This panel closes the +x side of a quadcopter's electronics bay and holds two lights. Datum: centre of the board stack, y toward the tail, z from the lower plate, mm.

- The upper plate's underside is at z = 20.
- Two posts, 5 across, stand at (10.3, 39.8) and (10.3, -45). The panel goes in from above, without screws.
- The flight controller's edge is at x = 18.25, its top at z = 12.8. A USB-C plug enters there from the side, at y = 0.
- The speed controller lies below it, its board's top at z = 5.8 and the parts on it up to z = 6.8. Its edge is at x = 18.3, but reaches x = 20 from y = ±15 to ±22.
- Three motor leads come in at each end, to about (16, ±22). Their tops reach z = 7.7.
- Two light boards, 6 x 10.5 x 1, shine outward: one ahead, one astern. Thin leads run from their backs to the controller.
- It must shrug off knocks. Flexible plastics can't be printed here.
- 3,000 a year.

TPU takes knocks. Two sleeves slide over the posts, and the panel fills the 20 mm between the plates, so it needs no screws. Their bores are 5.2 mm at the top and widen to 5.6 mm below, so they find the posts easily. Fins of 1.8 mm join them to the panel.

At each end a hood covers the motor leads. It begins at z = 8, just above them, and leaves the way below it open. Between the hoods a wall closes the bay, 0.45 mm outside the controller. A notch 13 mm wide, open from z = 10.7 upward, lets the USB plug in. The wall is up to 3.4 mm thick below the notch, and 1.5 to 1.8 mm beside it.

The light boards stand in slots in the hoods' roofs, 0.2 mm wider than the boards are thick, and are glued in, as nothing below holds them up. They face 34° outward from straight ahead and astern, behind windows 5.6 mm wide. Their leads leave through a door in each hood. The mould's halves shut on each other at windows and doors, so these narrow upward by 5° a side and need no slides.

The model, in CadQuery:

```python
"""Side panel. The brief's datum, on the lower plate at the stack's centre, is (0, -43, 17) here."""

import math
import cadquery as cq

BOTTOM_Z, BOTTOM_T = 5, 3
ARM_T = 6
MIDDLE_T = 3
BAY_H = 20
ARM_Z = BOTTOM_Z + BOTTOM_T
MIDDLE_Z = ARM_Z + ARM_T
BAY_Z = MIDDLE_Z + MIDDLE_T
TOP_Z = BAY_Z + BAY_H
SOFT_PLAY = 0.2
SOFT_DRAFT = 2
WALL_DRAFT = 1
SHUT_OFF_DRAFT = 5  # where the mould's halves shut steel on steel
STACK_Y = -43
FRONT_POST = (10.3, -88)
MID_POST = (10.3, -3.2)
POST_D = 5
PANEL_IN, PANEL_OUT, PANEL_WAIST = 18.7, 20.6, 9
HOOD_Z, HOOD_ROOF = 25, 2
HOOD_LOW = [(26.5, 21.5), (15, 32.5), (11, 28.5), (11, 24.5), (PANEL_IN, 17.5), (PANEL_IN, PANEL_WAIST), (PANEL_OUT, PANEL_WAIST)]
HOOD_HIGH = [(22.5, 23), (14.5, 31), (11.2, 28.3), (11.2, 24.6), (18.8, 17.6), (18.8, PANEL_WAIST), (20.3, PANEL_WAIST)]
HOLLOW_LOW = [(24, 21.8), (15, 30.4), (12.6, 27.9), (12.6, 25.1), (21.5, 17)]
HOLLOW_HIGH = [(21.2, 22.8), (14.6, 29.2), (12.8, 27.7), (12.8, 25.2), (20.1, 18.7)]
SKIRT = [(26.5, 21.5), (25.2, 22.1), (PANEL_IN, PANEL_WAIST), (PANEL_OUT, PANEL_WAIST)]
SILL = [(PANEL_OUT, 8.5), (22.1, 7), (22.1, -7), (PANEL_OUT, -8.5)]
USB_NOTCH_W, USB_NOTCH_Z = 13, 27.7  # room for a USB-C plug
SLEEVE_D, SLEEVE_BORE, FIN_T, FIN_ROOT = 8.2, POST_D + SOFT_PLAY, 1.8, (13, 29.8)
LIGHT_AT, LIGHT_TURN = (16, 25.3), -34
LIGHT_W, LIGHT_H, LIGHT_T = 6, 10.5, 1
LIGHT_WINDOW_W, LIGHT_WINDOW_H = 5.6, 7  # in the hood's outer wall; window and door narrow upward
LIGHT_DOOR = (12, 26.4, 2.8, 6)  # the light's lead leaves the hood here: x, distance, width, height


def lean(depth, draft):
    """How far a face with so many degrees of draft moves over a depth."""
    return depth * math.tan(math.radians(draft))


def both_ends(corners):
    return corners + [(x, -y) for x, y in corners[::-1]]


def plan(corners, end=1):
    return [(x, STACK_Y + end * away) for x, away in corners]


def ruled_loft(low, high, height):
    """A ruled solid from the hood's lower edge up."""
    return (
        cq.Workplane(origin=(0, 0, HOOD_Z))
        .polyline(low).close()
        .workplane(offset=height)
        .polyline(high).close()
        .loft(ruled=True)
    )


def hood_hollow(end):
    """The room under the rear (end = 1) or front (-1) hood, with the light's window and the door for its lead."""
    x, away, width, height = LIGHT_DOOR
    room = ruled_loft(plan(HOLLOW_LOW, end), plan(HOLLOW_HIGH, end), TOP_Z - HOOD_ROOF - HOOD_Z)
    door = (
        cq.Workplane(origin=(x, STACK_Y + end * away, HOOD_Z))
        .rect(4, width)
        .extrude(height, taper=SHUT_OFF_DRAFT)
    )
    light = light_place(end)
    foot = light.toWorldCoords((0, HOOD_Z - TOP_Z + LIGHT_H / 2, LIGHT_T))
    window = (
        cq.Workplane(cq.Plane(origin=foot, xDir=light.xDir, normal=(0, 0, 1)))
        .center(0, -3)
        .rect(LIGHT_WINDOW_W, 6)
        .extrude(LIGHT_WINDOW_H, taper=SHUT_OFF_DRAFT)
    )
    return room.union(door).union(window)


def light_place(end):
    """A light board stands in a hood's roof, its face outward."""
    turn = math.radians(LIGHT_TURN)
    outward = cq.Vector(-math.sin(turn), end * math.cos(turn), 0)
    return cq.Plane(
        origin=(LIGHT_AT[0], STACK_Y + end * LIGHT_AT[1], TOP_Z - LIGHT_H / 2),
        xDir=cq.Vector(0, 0, 1).cross(outward),
        normal=outward,
    )


def sleeve_pin(post):
    """The bore of a side panel's sleeve; it widens downward, to find its standoff."""
    height = TOP_Z - HOOD_Z
    return (
        cq.Workplane(origin=(*post, HOOD_Z))
        .circle(SLEEVE_BORE / 2 + lean(height, WALL_DRAFT))
        .extrude(height, taper=WALL_DRAFT)
    )


def make_side_panel():
    height = TOP_Z - HOOD_Z
    skirt = [*SKIRT[2::-1], SKIRT[3], *SILL[:2]]
    skirt_top = cq.Wire.makePolygon([cq.Vector(x, y, HOOD_Z) for x, y in plan(both_ends(skirt))], close=True)
    skirt_foot = skirt_top.offset2D(-lean(HOOD_Z - BAY_Z, WALL_DRAFT), "intersection")[0]
    skirt_foot = skirt_foot.moved(cq.Location(cq.Vector(0, 0, BAY_Z - HOOD_Z)))
    panel = cq.Workplane(obj=cq.Solid.makeLoft([skirt_top, skirt_foot], True))

    panel = panel.union(ruled_loft(plan(both_ends(HOOD_LOW[-2:])), plan(both_ends(HOOD_HIGH[-2:])), height))
    sill = (
        cq.Workplane(origin=(0, 0, HOOD_Z))
        .polyline(plan([(PANEL_IN + 1, SILL[0][1]), *SILL, (PANEL_IN + 1, SILL[-1][1])])).close()
        .extrude(USB_NOTCH_Z - HOOD_Z)
    )
    panel = panel.union(sill)

    for end, post in ((1, MID_POST), (-1, FRONT_POST)):
        hood = ruled_loft(plan(HOOD_LOW, end), plan(HOOD_HIGH, end), height)
        root = (FIN_ROOT[0], STACK_Y + end * FIN_ROOT[1])
        fin_angle = math.degrees(math.atan2(post[1] - root[1], post[0] - root[0]))
        fin = (
            cq.Workplane(origin=((root[0] + post[0]) / 2, (root[1] + post[1]) / 2, HOOD_Z))
            .slot2D(math.dist(root, post) + FIN_T, FIN_T, fin_angle)
            .extrude(height, taper=WALL_DRAFT)
        )
        sleeve = (
            cq.Workplane(origin=(*post, HOOD_Z))
            .circle(SLEEVE_D / 2)
            .extrude(height, taper=WALL_DRAFT)
        )
        light = (
            cq.Workplane(light_place(end))
            .workplane(offset=SOFT_PLAY / 2)
            .box(LIGHT_W + 2 * SOFT_PLAY, LIGHT_H, LIGHT_T + SOFT_PLAY)
        )
        panel = panel.union(hood).union(fin).union(sleeve)
        panel = panel.cut(hood_hollow(end)).cut(sleeve_pin(post)).cut(light)

    notch_h = TOP_Z - USB_NOTCH_Z
    spread = 2 * lean(notch_h, SOFT_DRAFT)
    notch = (
        cq.Workplane(origin=(PANEL_OUT, STACK_Y, USB_NOTCH_Z))
        .rect(6, USB_NOTCH_W)
        .workplane(offset=notch_h)
        .rect(6 + spread, USB_NOTCH_W + spread)
        .loft(ruled=True)
    )
    return panel.cut(notch)


result = make_side_panel()
```
